- Joins a robot's upper-arm tube to its root housing, which holds the drive that lifts the arm.
- Datum: tube axis, housing face z = 0, angles from the dowel.
- Housing: flat face Ø174 with a Ø100 centring bore; twelve M6 threads on Ø152, 10 mm deep, the first at 15°; a Ø5 dowel on Ø152 at 0° that stands out 8.5 mm.
- Tube: aluminium, Ø120 × 5 mm, its end bored to Ø111 for 46 mm. Six M5 countersunk screws enter it radially 22.5 mm from its end, the first at 30°. It is bonded as well.
- The housing screws must come out with the tube in place.
- A cable harness passes through and needs Ø30.
- Worst load: 1,440 N m of bending, reversing, when the drive's brake grips while the arm moves (it slips at 9 N m, times the gear's 160).
- Indoor air; 300 a year.

Bending has to pass from a tube of Ø120 to a screw circle of Ø152, so the part is a flange with a long spigot. I turn it from 6061-T6: same metal as the tube, so both expand alike under the bond.

The spigot is Ø110.8 and 45 mm long, which leaves 0.1 mm all round for adhesive. Its wall is 9.4 mm thick, enough thread for the six M5 screws. They hold the tube while the bond cures and back it up later.

The flange is Ø174 × 12 mm. The most loaded M6 screw takes 4 × 1,440 / (12 × 0.152) = 3.2 kN, well under its preload. The heads are sunk 6 mm and sit 11 mm outside the tube, so a key reaches them with the tube in place.

A pilot 4 mm long centres the flange in the housing, and a reamed Ø5 hole clocks it. The Ø92 bore saves weight and lets the harness pass freely.

CAD program (build123d, mm):

```python
"""Root flange."""

from dataclasses import dataclass
from math import acos, sin, tan
from build123d import *

class Sizes:
    """A set of named sizes."""

    def __init__(self, **sizes):
        self.__dict__.update(sizes)


SPIGOT_PLAY = 0.12  # off a wide spigot that enters a milled bore
LEAD = 0.5  # lead-in chamfer
PITCH = {3: 0.5, 4: 0.7, 5: 0.8, 6: 1, 8: 1.25, 10: 1.5, 12: 1.75, 16: 2}
CLEARANCE = {3: 3.4, 4: 4.5, 5: 5.5, 6: 6.6, 8: 9, 10: 11, 16: 17.5}
CAP_HEAD = {3: 5.5, 4: 7, 5: 8.5, 6: 10, 8: 13, 10: 16, 16: 24}  # ISO 4762
FLAT_HEAD = 2.24  # ISO 10642, times the thread
UPPER_ARM = 850
BOARD_T = 1.6
PILOT_L = 4
BEARING_W = 7
CAN_WALL = 9
PILLAR = 8
TRUNK = Sizes(core=5.5, control=4.4, pitch=14, hole=4.4)  # 10 mm2
WRIST_LOOM = Sizes(core=2.2, control=3.6, pitch=6, hole=2.15)  # 1.5 mm2
LARGE_STACK = Sizes(name="large", board=122, hole=40, pillar_r=44, ring=(26, 44), tab=(18, 30), loop=18, lands=[(TRUNK, 36), (WRIST_LOOM, 43.5)], control_r=51,
                    motor_r=49.5, motor_pitch=14, socket=7, terminal=4.3, feed=(50, 14), brake=(54, 222), ribbon=(55, 42))
SMALL_STACK = Sizes(name="small", board=82, hole=21, pillar_r=25, ring=(14, 25), tab=(8, 17), loop=12, lands=[(WRIST_LOOM, 24)], control_r=31,
                    motor_r=35, motor_pitch=3.5, socket=11, feed=(35, 6.5), brake=(35, 235), ribbon=(25, 30))


class Drive(Sizes):
    """One size of joint drive, with the places along its axis that follow from its parts. kit: the size whose rear bearing, brake, encoder rings and wire tube it takes."""

    def __init__(self, kit=None, recess_play=2, **sizes):
        super().__init__(**sizes)
        self.kit, self.in_wrist = kit or self.name, self.top is SMALL_STACK
        self.recess = self.flange + recess_play
        self.mate = self.out + self.disc_t
        self.stack_z = self.input_z + self.shaft_t + self.input_m + 0.5 + self.winding
        self.bearing_z = self.stack_z + self.stack + self.winding + 1.5
        self.hub_z = self.bearing_z + BEARING_W
        self.brake_z = self.bearing_z + CAN_WALL
        self.pillar_z = self.brake_z + self.brake_t
        self.reader_z = self.pillar_z + PILLAR
        self.ring_z = self.reader_z + BOARD_T + 1
        self.board_z = self.reader_z + BOARD_T + PILLAR
        self.plate_z = self.board_z + BOARD_T + PILLAR
        self.tube_z = (-self.mate - PILOT_L, self.board_z + BOARD_T)
        self.can_t = self.can_t or self.brake_z - self.depth


BIG_PARTS = dict(
    ratio=160, top=LARGE_STACK, count=16, m=5, screw=25, case_dowel=5, out_count=12, out_m=8, dowel=6, dowel_angle=135, disc_t=8, disc_screw=20, wall=12, out_screw=35,
    input_d=92, input_pcd=82, input_m=4, shaft_t=4, stator=115, air=87, rotor=72, winding=6.5,
    bearing=(50, 65), hub=48, flats=45, ring_seat=44, shaft_bore=34, tube=30, tube_stock=32, tube_bore=25, tube_race=37,
    brake=104, brake_t=18, brake_pcd=92, brake_m=4, brake_screw=25, encoder=60)
HEAVY = Drive(  # the gear bears 1534 N m; its peak here is what the board's 66 A give
    name="heavy", frame=50, rated=688, peak=1150, tilting=1200, **BIG_PARTS,
    body=168, depth=48, flange=190, flange_t=16, pcd=179, out=34, out_d=142, out_pcd=100, pilot=76, disc=126, bore=56, input_shaft=66, input_z=56,
    stack=50, motor="8.2 N m, 3200 rpm, 2.7 kW", lead=4.2, can=126, can_flange=156, can_t=6, can_pcd=144, can_m=5, can_screw=16, brake_torque=9)
MEDIUM = Drive(
    name="medium", frame=40, rated=382, peak=841, tilting=800, **BIG_PARTS,
    body=136, depth=40, flange=160, flange_t=14, pcd=148, out=30, out_d=114, out_pcd=88, pilot=66, disc=110, bore=46, input_shaft=55, input_z=48,
    stack=25, motor="4.3 N m, 3750 rpm, 1.7 kW", lead=3.4, can=122, can_flange=135, can_t=5, can_pcd=129, can_m=3, can_screw=12, brake_torque=4)
ROOT_CAP = Sizes(d=210, lip=194, high=22, top=6, edge=12, m=4, ribs=(7, 4, 9, 2, 3))
ELBOW_CAP = Sizes(d=170, lip=154, high=18, top=6, edge=10, m=4, ribs=(7, 3, 7, 2, 3))
ROOT = Sizes(
    cap=ROOT_CAP, drive=HEAVY, nose=[(202, -98), (209, -78), (210, 0)], seat=-51, rear=131, ring=16, flare=0.3, bore=196,
    kind="pad", branch=[(174, 0), (174, 128)], room=158, passage=56, pcd=152, m=6, blend=10, box=None)
ELBOW = Sizes(
    cap=ELBOW_CAP, drive=MEDIUM, nose=[(164, -135), (164, -121), (148, -109), (148, -97), (170, -81)], seat=-135, rear=112, ring=41, flare=1.5, bore=157,
    kind="pad", branch=[(150, 0), (150, 100)], room=132, passage=None, pcd=136, m=5, blend=4, box=None)
PAD_PILOT = 100
PAD_SCREWS = 12
PAD_DOWEL = 5
UPPER_TUBE = Sizes(d=120, wall=5, m=5, lap=45)
BOND = 0.2
BORED = 1
TUBE_SCREWS = 6
TUBE_FLANGE_T = 12
DOWN = (Align.CENTER, Align.CENTER, Align.MAX)
HERE, FLIP = Location(), Rot(180, 0, 0)


def axis_of(at):
    return Plane(at).z_dir


def ring(pcd, count, start=0, z=0, skip=()):
    """Places on a bolt circle."""
    return [Rot(0, 0, start + 360 * k / count) * Pos(pcd / 2, 0, z) for k in range(count) if k not in skip]


def radial(d, count, z, start=0):
    """Places round a cylinder, looking outward."""
    return [at * Rot(0, 90, 0) for at in ring(d, count, start, z)]


def under(places):
    return [place * FLIP for place in places]


def corners(points):
    """A closed outline as (point, middle of the arc that leads to it, or None). A third number at a point rounds it, or, if negative, chamfers it."""
    run = []
    for k, point in enumerate(points):
        here, size = Vector(point[:2]), point[2] if len(point) > 2 else 0
        if not size:
            run.append((here, None))
            continue
        back, ahead = ((Vector(other[:2]) - here).normalized() for other in (points[k - 1], points[(k + 1) % len(points)]))
        half = acos(back.dot(ahead)) / 2
        leg = size / tan(half) if size > 0 else -size
        middle = here + (back + ahead).normalized() * (size / sin(half) - size) if size > 0 else None
        run += [(here + back * leg, None), (here + ahead * leg, middle)]
    return run


def outline(points):
    run = corners(points)
    with BuildSketch() as sketch:
        with BuildLine():
            for (start, _), (end, middle) in zip(run[-1:] + run, run):
                if middle is not None:
                    ThreePointArc(start, middle, end)
                elif (end - start).length > 1e-6:
                    Line(start, end)
        make_face()
    return sketch.sketch


def turned(profile, at=HERE, mode=Mode.ADD):
    """Revolves a profile of (radius, z) about the z axis of at."""
    revolve(at * Rot(90, 0, 0) * outline(profile), Axis(at.position, axis_of(at)), mode=mode)


@dataclass
class Holes:
    """Like holes, each going down from its place."""
    places: list
    d: float
    depth: float
    through: bool = True
    pitch: float = 0  # tapped
    reamed: bool = False
    counterbore: tuple = ()
    countersink: float = 0

    @property
    def drilled_depth(self):
        return self.depth + (0 if self.through else 4 * self.pitch)


def clear(places, m, depth, counterbore=0, countersunk=False):
    return Holes(places, CLEARANCE[m], depth, counterbore=(CAP_HEAD[m] + 1, counterbore) if counterbore else (), countersink=FLAT_HEAD * m * countersunk)


def tapped(places, m, depth, through=False, pitch=0):
    return Holes(places, m, depth, through, pitch or PITCH[m])


def reamed(places, d, depth, through=False):
    return Holes(places, d, depth, through, reamed=True)


def drill(groups):
    for holes in groups:
        with Locations(*holes.places):
            Cylinder(holes.d / 2, holes.depth, align=DOWN, mode=Mode.SUBTRACT)
            if holes.pitch and not holes.through:
                Cylinder((holes.d - holes.pitch) / 2, holes.drilled_depth, align=DOWN, mode=Mode.SUBTRACT)
            if holes.counterbore:
                Cylinder(holes.counterbore[0] / 2, holes.counterbore[1], align=DOWN, mode=Mode.SUBTRACT)
            if holes.countersink:
                with Locations((0, 0, 1)):
                    Cone(holes.d / 2, holes.countersink / 2 + 1, (holes.countersink - holes.d) / 2 + 1, align=DOWN, mode=Mode.SUBTRACT)


def end_of(h):
    return h.branch[-1][1]


def tube_spigot_r(tube):
    return (tube.d + BORED - BOND) / 2 - tube.wall


def spigot_holes(tube, z, bore):
    return tapped(radial(2 * tube_spigot_r(tube), TUBE_SCREWS, z, 30), tube.m, tube_spigot_r(tube) - bore / 2 + 0.5, through=True)


TUBE_FLANGE_BORE = PAD_PILOT - 8


def tube_flange_profile(h):
    spigot, top = tube_spigot_r(UPPER_TUBE), TUBE_FLANGE_T + UPPER_TUBE.lap
    return [(TUBE_FLANGE_BORE / 2, -PILOT_L, -LEAD), ((PAD_PILOT - SPIGOT_PLAY) / 2, -PILOT_L, -LEAD), ((PAD_PILOT - SPIGOT_PLAY) / 2, 0), (h.branch[-1][0] / 2, 0, -LEAD), (h.branch[-1][0] / 2, TUBE_FLANGE_T, -LEAD),
            (spigot, TUBE_FLANGE_T), (spigot, top, -1), (TUBE_FLANGE_BORE / 2, top, -LEAD)]


def tube_flange_holes(h):
    return [clear(ring(h.pcd, PAD_SCREWS, 15, TUBE_FLANGE_T), h.m, TUBE_FLANGE_T, counterbore=h.m), reamed(under(ring(h.pcd, 1)), PAD_DOWEL, TUBE_FLANGE_T, through=True),
            spigot_holes(UPPER_TUBE, TUBE_FLANGE_T + UPPER_TUBE.lap / 2, TUBE_FLANGE_BORE)]


UPPER_TUBE.long = UPPER_ARM - end_of(ROOT) - end_of(ELBOW) - 2 * TUBE_FLANGE_T
h = ROOT

with BuildPart() as flange:
    turned(tube_flange_profile(h))
    drill(tube_flange_holes(h))

result = flange.part
```
